This is the removable top of a survey drone's nose, opened to reach the autopilot and radios; 150 are needed a year. Measured from the nose tip and the pod's horizontal split plane, it must meet the fixed upper shell, which starts at 157.2 mm and is 68 mm in half width and 46 mm high there, and the lower shell, whose rim lies 0.075 mm under the plane. A flat 3 mm frame that lies on the split plane is glued inside it and does all the latching, the electronics and their leads reach 33 mm above the plane, a satellite receiver sits under it at 58 mm, and it sees sun and about 4 N of air load at 18 m/s.

The receiver rules out metal and carbon, and the sun asks for a plastic that weathers well. I form the hatch from ASA sheet and paint it. One simple tool serves 150 a year, and a formed shell has no layer lines to fill.

The wall is 1.2 mm at the seam and along the rim, and thins to 1.0 mm on top, about 19 mm behind the tip. The shape is curved both ways, and the glued frame stiffens its rim, so 4 N needs no ribs. The nose closes over 150 mm in a blunt, nearly elliptical curve, which keeps height over the electronics. The sides lean in by 2° so that the part leaves its tool.

The hatch ends at 156.8 mm, which leaves a 0.4 mm seam to the upper shell. Its lower rim stops 0.075 mm above the split plane, so it closes on the lower shell with a 0.15 mm gap.

CAD program (CadQuery, mm):

```python
"""Nose hatch."""

import math
import cadquery as cq

BOND = 0.075  # each half shell ends this far from the parting plane
POD = [(0, 68, 46, 72), (150, 68, 46, 72), (230, 65, 45, 72), (300, 56, 42, 71), (360, 45, 38, 69), (425, 36, 33, 66), (480, 31, 28, 61), (550, 27, 23, 40), (650, 23, 19, 23), (710, 22, 18, 18), (760, 22, 18, 18)]
NOSE, TAIL = 150, 22  # lengths over which the ends close
NOSE_FULL = (2.3, 2, 2.2)
FULL = {1: 2.3, -1: 2.8}  # 2 is an ellipse
SHELL, DRAFT = 1.2, 2
SEAM, SEAM_GAP = 157, 0.4


def tan(angle):
    return math.tan(math.radians(angle))


def sin(angle):
    return math.sin(math.radians(angle))


def cos(angle):
    return math.cos(math.radians(angle))


def last_up_to(values, at):
    """Index of the last of the rising values that is not above that place."""
    return sum(v <= at for v in values) - 1


def between(rows, at):
    """The row at that place, on curves that pass through the given rows and never overshoot them."""
    steps = [b[0] - a[0] for a, b in zip(rows, rows[1:])]
    rates = [[(v - u) / h for u, v in zip(a, b)] for a, b, h in zip(rows, rows[1:], steps)]
    slopes = [rates[0], *([2 * p * q / (p + q) if p * q > 0 else 0 for p, q in zip(a, b)] for a, b in zip(rates, rates[1:])), rates[-1]]
    k = min(max(last_up_to([r[0] for r in rows], at), 0), len(steps) - 1)
    t, h = (at - rows[k][0]) / steps[k], steps[k]
    return [(1 + 2 * t) * (1 - t) ** 2 * a + t * (1 - t) ** 2 * h * p + t * t * (3 - 2 * t) * b + t * t * (t - 1) * h * q for a, b, p, q in zip(rows[k], rows[k + 1], slopes[k], slopes[k + 1])][1:]


def evenly(points, count):
    """So many points at even steps along a fine polyline."""
    run = [0]
    for a, b in zip(points, points[1:]):
        run.append(run[-1] + (b - a).Length)
    spots = [points[0]]
    for k in range(1, count - 1):
        s = run[-1] * k / (count - 1)
        i = last_up_to(run, s)
        spots.append(points[i] + (points[i + 1] - points[i]) * ((s - run[i]) / (run[i + 1] - run[i])))
    return [*spots, points[-1]]


def slab(x=(-1100, 1100), stations=(-300, 1200), z=(-150, 150)):
    """All that lies between these planes."""
    return cq.Workplane("XY", origin=(x[0], -stations[1], z[0])).box(x[1] - x[0], stations[1] - stations[0], z[1] - z[0], centered=False)


def pod_size(station, side, wall=0.0):
    """Half width and height of the pod's upper (1) or lower (-1) half at that station, by wall inside its skin."""
    row, ahead = between(POD, station), between(POD, station + 1)
    sizes = []
    for k in (0, 1 if side > 0 else 2):
        front = max(1 - (max(NOSE - station, 0) / (NOSE - wall)) ** NOSE_FULL[k], 0) ** (1 / NOSE_FULL[k])
        rear = math.sqrt(max(1 - (max(station - POD[-1][0] + TAIL, 0) / (TAIL - wall)) ** 2, 0))
        sizes.append((row[k] - wall * math.hypot(1, ahead[k] - row[k])) * front * rear)
    return sizes


def pod_point(half, high, side, turn):
    """A point of a half section, from turn 0 at its right rim to 180 at its left."""
    rise = abs(sin(turn)) ** (2 / FULL[side]) if 0 < turn < 180 else 0
    return (half - tan(DRAFT) * high * rise) * math.copysign(abs(cos(turn)) ** (2 / FULL[side]), cos(turn)), side * high * rise


def pod_section(station, side, wall, count=17):
    half, high = pod_size(station, side, wall)
    return evenly([cq.Vector(x, -station, z) for x, z in (pod_point(half, high, side, k * 0.75) for k in range(241))], count)


def pod_half(side, wall=0.0):
    """The bare pod and boom above or below the parting plane, or the room in them."""
    first, last = wall + 0.15, POD[-1][0] - wall - 0.3
    fine = [first + (last - first) * (1 - cos(k * 0.25)) / 2 for k in range(721)]
    outline = [cq.Vector(s, 1.6 * pod_size(s, 1, wall)[0], 0) for s in fine]
    wires = []
    for spot in evenly(outline, 66):
        points = pod_section(spot.x, side, wall)
        past = 0.12 * pod_size(spot.x, side, wall)[1] * (1 + wall / 4)
        step = (points[1] - points[0]).Length
        ends = [p + cq.Vector(math.copysign(past * tan(DRAFT), p.x), 0, -side * past) for p in (points[0], points[-1])]
        way = [cq.Vector(-tan(DRAFT), 0, side) * step, cq.Vector(-tan(DRAFT), 0, -side) * step]
        top = cq.Edge.makeSpline([ends[0], *points, ends[1]], tangents=way, parameters=[-0.7, *range(17), 16.7], scale=False)
        wires.append(cq.Wire.assembleEdges([top, cq.Edge.makeLine(ends[1], ends[0])]))
    return cq.Workplane(obj=cq.Solid.makeLoft(wires))


hatch = (
    pod_half(1)
    .intersect(slab(stations=(-10, SEAM - SEAM_GAP / 2), z=(BOND, 100)))
    .cut(pod_half(1, SHELL))
)

result = hatch
```
